- Joins a lever arm to an upright potentiometer on a circuit board, and lets the assembler turn it by hand before the arm is linked.
- Datum: the board's top face, on the shaft's axis.
- Shaft: 6 mm, split, with 18 splines 0.3 mm deep over its top 7 mm; it ends at 20 mm. Press fit.
- Potentiometer body: up to 6.5 mm high, with a neck 8.4 mm wide up to 9 mm.
- Arm: 5 mm thick, its underside at 23.5 mm. Its hole is 5.7 mm in diameter with two flats 4.7 mm apart. A 2.2 mm tapping screw, 6.5 mm long, and a 0.5 mm washer clamp it down.
- Torque: up to 12 mN m; the arm must not slip.
- 7,500 a year.

Splines, a keyed top and a grip in one small part call for moulding, and 7,500 a year carries the mould. ABS gives enough to be pressed on the shaft and takes a tapping screw.

The body is 16.5 mm high and starts 7 mm above the board, 0.5 mm clear of the potentiometer. A hollow skirt, 15 mm wide with 1.5 mm walls, covers the neck. The splined bore closes the split shaft slightly for grip. Its grooves are rounded at R0.4, since sharp ones would notch a hub that stays under tension.

On top a spigot, 5.4 mm with flats 4.4 mm apart, keys the arm. It is 4.6 mm high, 0.4 mm less than the arm, so the washer clamps the arm and not the spigot. The screw bites 5.6 mm deep.

The outside tapers upward and the bore opens downward, so two mould halves release it, parted at the skirt's rim. Seventeen flutes give grip.

The model, in FreeCAD:

```python
"""Knob. The origin is on the shaft's axis, at the skirt's rim, 7 above the board's top face; z runs up."""

import math
import FreeCAD as App
import Part
from FreeCAD import Vector

POT_SHAFT_TOP = 20
SHAFT_D = 6
SPLINES = 18
SPLINE_H = 0.3
SPLINE_L = 7
SPLINE_R = 0.4
SQUEEZE, KNOB_GRIP = 0.2, 0.04  # the splined bore is KNOB_GRIP narrower than the free shaft at its mouth, and SQUEEZE narrower still at its end
KNOB_LIFT, KNOB_H = 7, 16.5
SKIRT_D, SKIRT_H, KNOB_FOOT_D, KNOB_TOP_D = 15, 4.5, 12.2, 9.4
KNOB_WALL, KNOB_WEB, CORE_DRAFT = 1.5, 2, 0.55
FLUTES, FLUTE_D = 20, 1.1
SPIGOT_D = 5.4
SPIGOT_AF = 4.4
SPIGOT_H = 4.6
SPIGOT_LEAD = 0.5
PILOT_D = 1.8
DRAFT = 1
ORIGIN, X, Y, Z = Vector(0, 0, 0), Vector(1, 0, 0), Vector(0, 1, 0), Vector(0, 0, 1)


def polar(radius, angle, centre=(0, 0)):
    return centre[0] + radius * math.cos(math.radians(angle)), centre[1] + radius * math.sin(math.radians(angle))


def bearing(a, b):
    return math.degrees(math.atan2(b[1] - a[1], b[0] - a[0]))


def rounded_outline(corners):
    """A closed wire in XY through corners given as (x, y, radius)."""
    points = [Vector(x, y, 0) for x, y, radius in corners]
    bends = []
    for k, corner in enumerate(points):
        radius = corners[k][2]
        if radius:
            back = (points[k - 1] - corner).normalize()
            ahead = (points[(k + 1) % len(points)] - corner).normalize()
            half_angle = back.getAngle(ahead) / 2
            reach = radius / math.tan(half_angle)
            middle = (back + ahead).normalize() * (radius / math.sin(half_angle) - radius)
            bends.append((corner + back * reach, corner + middle, corner + ahead * reach))
        else:
            bends.append((corner, None, corner))
    edges = []
    for k, (start, middle, end) in enumerate(bends):
        if middle is not None:
            edges.append(Part.Arc(start, middle, end).toShape())
        edges.append(Part.LineSegment(end, bends[(k + 1) % len(bends)][0]).toShape())
    return Part.Wire(edges)


def turned(corners):
    """The solid of revolution about z of a half profile given as (r, z, radius)."""
    half = Part.Face(rounded_outline(corners)).rotated(ORIGIN, X, 90)
    return half.revolve(ORIGIN, Z, 360)


def double_d(diameter, flats, height, taper):
    """A round peg with two flats, all its sides leaning in by the taper."""
    inset = height * math.tan(math.radians(taper))
    # the cone's seam is turned to a flat, where it is cut away
    peg = Part.makeCone(diameter / 2, diameter / 2 - inset, height).rotated(ORIGIN, Z, 90)
    x, y = (diameter + 1) / 2, flats / 2
    section = Part.makePolygon([
        Vector(-x, -y, 0),
        Vector(-x, y, 0),
        Vector(-x, y - inset, height),
        Vector(-x, inset - y, height),
        Vector(-x, -y, 0),
    ])
    return peg.common(Part.Face(section).extrude(Vector(2 * x, 0, 0)))


def knob_body():
    """The knob's outside, with the pilot hole for its screw."""
    slope = math.tan(math.radians(DRAFT))
    core_slope = math.tan(math.radians(CORE_DRAFT))
    cone = math.degrees(math.atan((KNOB_FOOT_D - KNOB_TOP_D) / 2 / (KNOB_H - SKIRT_H)))
    body = turned([
        (0, 0, 0),
        (SKIRT_D / 2, 0, 0),
        (SKIRT_D / 2 - slope * SKIRT_H, SKIRT_H, 0.9),
        (KNOB_FOOT_D / 2, SKIRT_H, 0.4),
        (KNOB_TOP_D / 2, KNOB_H, 0),
        (0, KNOB_H, 0),
    ])

    flute = Part.makeCylinder(FLUTE_D / 2, KNOB_H, Vector(0, 0, 1))
    flute.rotate(ORIGIN, Y, -cone)
    flute.translate(Vector(KNOB_FOOT_D / 2 + FLUTE_D / 10, 0, SKIRT_H))
    body = body.cut([flute.rotated(ORIGIN, Z, 360 * k / FLUTES) for k in range(2, FLUTES - 1)])

    straight = SPIGOT_H - SPIGOT_LEAD
    inset = straight * core_slope
    spigot = double_d(SPIGOT_D, SPIGOT_AF, straight, CORE_DRAFT)
    spigot.translate(Vector(0, 0, KNOB_H))
    lead = double_d(SPIGOT_D - 2 * inset, SPIGOT_AF - 2 * inset, SPIGOT_LEAD, 45)
    lead.translate(Vector(0, 0, KNOB_H + straight))
    body = body.fuse(spigot).fuse(lead)

    depth = KNOB_WEB + SPIGOT_H
    pilot = Part.makeCone(PILOT_D / 2 - depth * core_slope, PILOT_D / 2, depth, Vector(0, 0, KNOB_H - KNOB_WEB))
    return body.cut(pilot)


def spline_section(diameter):
    """Straight flanks that run into round crests, the diameter taken over these."""
    centre, root = (diameter / 2 - SPLINE_R, 0), polar(diameter / 2 - SPLINE_H, 180 / SPLINES)
    flank = bearing(centre, root) - math.degrees(math.acos(SPLINE_R / math.dist(centre, root)))
    apex = centre[0] + SPLINE_R / math.cos(math.radians(flank))
    corners = ((apex, SPLINE_R), (diameter / 2 - SPLINE_H, 0))
    return rounded_outline([(*polar(reach, 180 * k / SPLINES), radius) for k, (reach, radius) in enumerate(corners * SPLINES)])


def splined(diameter, low):
    """The splined length from a height up, narrowing as the split shaft is squeezed."""
    sections = []
    for z, across_crests in ((low, diameter), (low + SPLINE_L, diameter - SQUEEZE)):
        sections.append(spline_section(across_crests).translated(Vector(0, 0, z)))
    return Part.makeLoft(sections, True, True)


def knob_room():
    """The hollow of the skirt, and the splined bore, whose end the shaft seats on."""
    seat, bore = POT_SHAFT_TOP - KNOB_LIFT, SHAFT_D / 2 + 0.1
    mouth = seat - SPLINE_L
    room = turned([
        (0, 0, 0),
        (SKIRT_D / 2 - KNOB_WALL, 0, 0),
        (SKIRT_D / 2 - KNOB_WALL - 0.1, SKIRT_H - KNOB_WALL, 0.6),
        (bore + 0.9, SKIRT_H - KNOB_WALL, 0.6),
        (bore + 0.8, mouth - 0.8, 0),
        (bore, mouth, 0),
        (0, mouth, 0),
    ])
    room = room.fuse(splined(SHAFT_D - KNOB_GRIP, mouth))
    end = Part.makeCone(SHAFT_D / 3, SHAFT_D / 4, KNOB_H - KNOB_WEB - seat, Vector(0, 0, seat))
    return room.fuse(end)


result = knob_body().cut(knob_room())
Part.show(result)
```
